The camera head on our robot's neck nods on two arms. Yours is the one that the servo turns. Datum is the tilt axis on the servo horn's face: x to the rear, y up, z away from the servo.

- The horn has an 8 mm boss, 2 mm high, and four M3 threads on 18 mm.
- The head's collar presents a flat rear face at x = -49. Two M3 screws come through it at y = 3 and 33, z = 3, and reach 6 mm into your part.
- A bellows surrounds all this. At the collar its inside radius is 46 mm, about a centre at y = 18, z = -34.
- Servo and post fill the space at z below 0.

The head with its camera makes 0.85 N m; a blocked servo can make 8. Travel is -30 to +80°. The bellows keeps out damp. Fifty a year.

The arm joins a horn's face to a collar's face at right angles to it. Milled from 6061-T6 flat bar, it is one flat piece, with the collar's threads in its front edge.

The bellows limits that edge. It is 42 mm high, from y = -3 to 39, which leaves 6 mm beyond each screw. At 6 mm thick its outer corner is √(40² + 21²) = 45.2 mm from the centre, just inside 46. Six millimetres also leave 1.5 mm of metal on each side of the M3 threads, which are 8 mm deep.

From there the arm tapers to a 14 mm radius about the axis, where an 8 mm hole centres it on the boss and four 3.4 mm holes take the screws. A blocked servo's 8 N m loads each with 8 / (4 × 0.009) = 222 N and stresses the drilled section to about 12 MPa.

CAD program (build123d, mm):

```python
"""Drive arm."""

import math
from build123d import *

PITCH = {3: 0.5, 4: 0.7, 5: 0.8, 6: 1}
CLEAR = {2.2: 2.5, 2.9: 3.2, 3: 3.4, 4: 4.5, 5: 5.5, 6: 6.6}
NECK = [(0, 2.5, 0, 62), (0, 7.5, 0, 62), (3, 26, 0, 62), (6, 46, 4, 61), (4, 66, 18, 60), (-4, 85, 33, 59), (-16, 100, 48, 57),
        (-31, 110, 63, 55), (-49, 115, 77, 52), (-68, 116, 90, 46), (-73, 116, 90, 46)]  # the bellows at each trough: y (to the rear) and z (up) from the middle of the robot's top, as for TILT_Y and TILT_Z; turn; inside radius
HORN_BOSS = 8
HORN_PCD = 18
TILT_Y, TILT_Z = -14, 98
ARM_T = 6
ARM_R = 14
ARM_END = 42
COLLAR_T = 10
FACE_SCREWS = (74, 30)
SUB = Mode.SUBTRACT
DOWN = (Align.CENTER, Align.CENTER, Align.MAX)


def bolt_circle(pcd, count, start=0):
    return [at_angle(pcd / 2, start + 360 * k / count) for k in range(count)]


def at_angle(radius, degrees):
    return radius * math.cos(math.radians(degrees)), radius * math.sin(math.radians(degrees))


def holes(face, spots, d, depth):
    """Holes that go down from a face."""
    with Locations(face), Locations(*spots):
        Cylinder(d / 2, depth, align=DOWN, mode=SUB)


def tapped(face, spots, size, depth):
    """Blind threads, drilled three pitches deeper."""
    holes(face, spots, size, depth)
    holes(face, spots, size - PITCH[size], depth + 3 * PITCH[size])


def top(z):
    return Plane.XY.offset(z)


def tangent(point, centre, radius, side):
    """Where a line from the point touches a circle; side 1 is to the left as seen from the point."""
    dx, dy = point[0] - centre[0], point[1] - centre[1]
    x, y = at_angle(radius, math.degrees(math.atan2(dy, dx) - side * math.acos(radius / math.hypot(dx, dy))))
    return centre[0] + x, centre[1] + y


def pair(pitch, x=0, y=0):
    return [(x - pitch / 2, y), (x + pitch / 2, y)]


ARM_FACE = Plane((NECK[-1][0] + COLLAR_T - TILT_Y, NECK[-1][1] - TILT_Z, ARM_T / 2), (0, 1, 0), (-1, 0, 0))
ARM_HEEL = (ARM_FACE.origin.X, ARM_FACE.origin.Y - ARM_END / 2)


def yoke_arm(tail, tail_r, *cutouts):
    """From the head collar back to a round end about (tail, 0); with tail at 0, as here, that is the tilt axis."""
    high = (ARM_HEEL[0], ARM_HEEL[1] + ARM_END)
    knee = (high[0] + 14, high[1])
    with BuildPart() as arm:
        with BuildSketch():
            with BuildLine():
                Polyline(a := tangent(knee, (tail, 0), tail_r, 1), knee, high, ARM_HEEL, b := tangent(ARM_HEEL, (0, 0), ARM_R, -1))
                if tail:
                    apex = (tail * ARM_R / (ARM_R - tail_r), 0)
                    ThreePointArc(b, (0, -ARM_R), c := tangent(apex, (0, 0), ARM_R, 1))
                    Line(c, b := tangent(apex, (tail, 0), tail_r, 1))
                ThreePointArc(b, (tail + tail_r, 0), a)
            make_face()
        extrude(amount=ARM_T, dir=(0, 0, 1))
        for spots, d in cutouts:
            holes(top(ARM_T), spots, d, ARM_T)
        tapped(ARM_FACE, pair(FACE_SCREWS[1]), 3, 8)
    return arm.part


result = yoke_arm(0, ARM_R, ([(0, 0)], HORN_BOSS), (bolt_circle(HORN_PCD, 4), CLEAR[3]))
```
